A gantry beam, a cable trough and two light-beam arms have to be tied together at each end of the gantry. Datum: y backward and z up, with the beam at y = 45 to 165, z = 0 to 100.

- Beam: M8 threads at y = 54 and 156, z = 9 and 91.
- Trough: M5 threads at y = 256 and 363, z = 59 and 115.
- Arms, 106 mm high, at y = -215 to -70 and 370 to 515: M4 at y = -85 and 385, z = 36, 60, 84, 108.
- Outer cover: M5 at y = -37 and 337, z = 14 and 130.
- Chain bracket, left end only: M5 at y = 207 and 237, z = 6 and 42.
- Sensor leads pass at y = 222, z = 100.

The trough pushes up with 120 N. An arm's tip may be knocked sideways with 100 N, and the beams must stay aligned. Make 400 a year.

The beam, trough and chain bracket bolt flat against the inner face, the arms and cover against the outer one, so a flat plate does it: 12 mm 6061-T6, laser-cut to 600 x 153 mm with 10 mm corners, then powder-coated. The small holes are drilled.

The sideways knock settles the thickness. From the beam's edge to the arm's tip is 350 mm, so the plate alone bends 100 x 350³ / (3 x 69,000 x 22,032) = 0.9 mm, at 10 MPa. At half the thickness it would bend eight times as far and swing the light beams off line. The trough's 120 N acts in the plate's own plane and hardly counts.

The plate runs from y = -150 to 450, so it backs 80 mm of each arm. Both ends get the chain bracket's holes, which makes one part number serve left and right. A 24 mm hole passes the sensor leads.

CAD program (CadQuery, mm):

```python
"""End plate."""

import cadquery as cq

SIDES = (1, -1)
BEAM_FRONT = 45
BEAM_BACK = 165
BEAM_H = 100
FOOT_Y = (BEAM_FRONT + BEAM_BACK) / 2
CHEEK_L = BEAM_BACK - BEAM_FRONT
END_PLATE_Y, END_PLATE_Z, END_PLATE_T = (-150, 450), (-8, 145), 12
END_MIDDLE = sum(END_PLATE_Y) / 2
END_CABLE_HOLE = (222, 100)
TROUGH_Y = (251, 368)
TROUGH_Z = (54, 120)


def corners(x, y, at=(0, 0)):
    return [(at[0] + i * x / 2, at[1] + j * y / 2) for i in SIDES for j in SIDES]


CLEARANCE = {4: 4.5, 5: 5.5, 8: 9}

END_PLATE_SCREWS = corners(CHEEK_L - 18, BEAM_H - 18, at=(FOOT_Y, BEAM_H / 2))
TROUGH_SCREWS = [(y, z) for y in (TROUGH_Y[0] + 5, TROUGH_Y[1] - 5) for z in (TROUGH_Z[0] + 5, TROUGH_Z[1] - 5)]
EYE_ARM_SCREWS = [(END_MIDDLE + s * 235, z) for s in SIDES for z in (36, 60, 84, 108)]
END_COVER_SCREWS = [(END_MIDDLE + s * 187, z) for s in SIDES for z in (14, 130)]
CHAIN_BRACKET_SCREWS = corners(30, 36, at=(222, 24))

plate = (
    cq.Workplane("YZ")
    .center(END_MIDDLE, sum(END_PLATE_Z) / 2)
    .rect(END_PLATE_Y[1] - END_PLATE_Y[0], END_PLATE_Z[1] - END_PLATE_Z[0])
    .extrude(END_PLATE_T)
    .edges("|X")
    .fillet(10)
)

for d, points in (
    (CLEARANCE[8], END_PLATE_SCREWS),
    (CLEARANCE[5], TROUGH_SCREWS + END_COVER_SCREWS + CHAIN_BRACKET_SCREWS),
    (CLEARANCE[4], EYE_ARM_SCREWS),
    (24, [END_CABLE_HOLE]),
):
    plate = plate.cut(cq.Workplane("YZ").pushPoints(points).circle(d / 2).extrude(END_PLATE_T))

result = plate
```
